- Small pulley of a robot's roll drive. It must turn a 72-tooth pulley at 4:1 through a 3GT belt, 381 mm long and 9 mm wide, at 120.2 mm between centres.
- The shaft is upright, Ø8, with a 2 mm wide key standing 0.8 mm proud. The key has round ends and runs from 5 to 21 mm above the datum. The belt must not slide off downward.
- Datum: top of the bearing housing. The bearing's inner ring (Ø11.5) ends there and must carry the pinion. The belt's toothed track runs from 4 to 14 mm.
- Round the bearing lies a plate 1 mm high. Its two screw heads rise to 2.65 mm and begin 11.1 mm from the axis.
- A wheel with a flat boss, Ø20.4, is clamped on the pinion's top.
- Load: 150 N of belt pull, 1.3 N m, both directions.
- The shop has no gear cutter. 300 a year.

Four to one against 72 teeth means 18 teeth, which puts the outside at Ø16.4. The pinion is turned from 6061. Each tooth gap is a single arc 1.8 mm wide and 1.16 mm deep, so it can be drilled. The hole's centre lies only 0.26 mm inside the finished rim, so the gaps are drilled while the blank is still Ø20.4. The track is then turned to Ø16.4, and the tips are milled to a 0.25 mm radius.

A lip 2 mm high and 2 mm thick carries the belt from below. At Ø20.4 it passes inside the screw heads by 0.9 mm. No upper lip is needed, because the wheel's boss covers the top, and the open end lets the cutter run out.

Below the lip a neck of Ø11 stands on the inner ring alone and holds the lip 1 mm clear of the plate.

The broached keyway reaches 5 mm from the axis and leaves 2 mm under the tooth gap. In the neck it leaves only 0.5 mm, but the key begins above the neck, so that thin wall takes no push from it. The key presses with 325 N on about 0.8 x 8 mm, or 51 MPa, which the aluminium bears.

CAD program (CadQuery, mm):

```python
"""Counter pinion, upright as fitted; z = 0 is the lower end of the toothed track, 4 mm above the top of the bearing housing."""

import math
import cadquery as cq

LEAD_IN = 0.5
BELT_PITCH = 3
PITCH_LINE = 0.38
TOOTH_GAP, TOOTH_DEPTH, TOOTH_TIP = 1.8, 1.16, 0.25  # the 3GT gap as one arc, with 0.02 of play across the tooth
WIDE_FACE = 10
LIP, LIP_THICKNESS = 2, 2  # how far the lip stands out past the teeth, and its thickness; it lies under the belt, and the wheel's boss serves as the lip above
SECOND_TEETH = (18, 72)
SECOND_LEVEL = 252


def pulley_radius(teeth):
    return teeth * BELT_PITCH / (2 * math.pi) - PITCH_LINE


BEARING_BORE = 8
BEARING_WIDTH = 6
BEARING_SPACER = 7
INNER_SHOULDER = 11
SHOULDER_HEIGHT = 1.5
HOUSING_Z = 227.5
HOUSING_TOP = HOUSING_Z + SHOULDER_HEIGHT + 2 * BEARING_WIDTH + BEARING_SPACER
COUNTER_KEY = 2
KEYWAY_TO = 5


def toothed_wheel(teeth):
    r = pulley_radius(teeth)
    return (
        cq.Sketch()
        .circle(r)
        .parray(r - TOOTH_DEPTH + TOOTH_GAP / 2, 0, 360, teeth)
        .circle(TOOTH_GAP / 2, mode="s")
        .reset()
        .vertices()
        .fillet(TOOTH_TIP)
        .reset()
    )


PINION_NECK = SECOND_LEVEL - HOUSING_TOP
teeth = SECOND_TEETH[0]
face = WIDE_FACE
neck = PINION_NECK
boss = INNER_SHOULDER

pulley = (
    cq.Workplane("XY", origin=(0, 0, -neck))
    .circle(boss / 2)
    .extrude(neck - LIP_THICKNESS)
    .faces(">Z")
    .workplane()
    .circle(pulley_radius(teeth) + LIP)
    .extrude(LIP_THICKNESS)
    .faces(">Z")
    .workplane()
    .placeSketch(toothed_wheel(teeth))
    .extrude(face)
)

# the bore, with a lead-in at both ends
pulley = (
    pulley.faces(">Z")
    .workplane(origin=(0, 0, face))
    .hole(BEARING_BORE)
    .edges("%CIRCLE")
    .filter(lambda e: math.isclose(e.radius(), BEARING_BORE / 2, abs_tol=1e-6))
    .chamfer(LEAD_IN)
)

keyway = cq.Workplane("XY", origin=(0, 0, -neck)).box(
    KEYWAY_TO, COUNTER_KEY, neck + face, centered=(False, True, False)
)

result = pulley.cut(keyway)
```
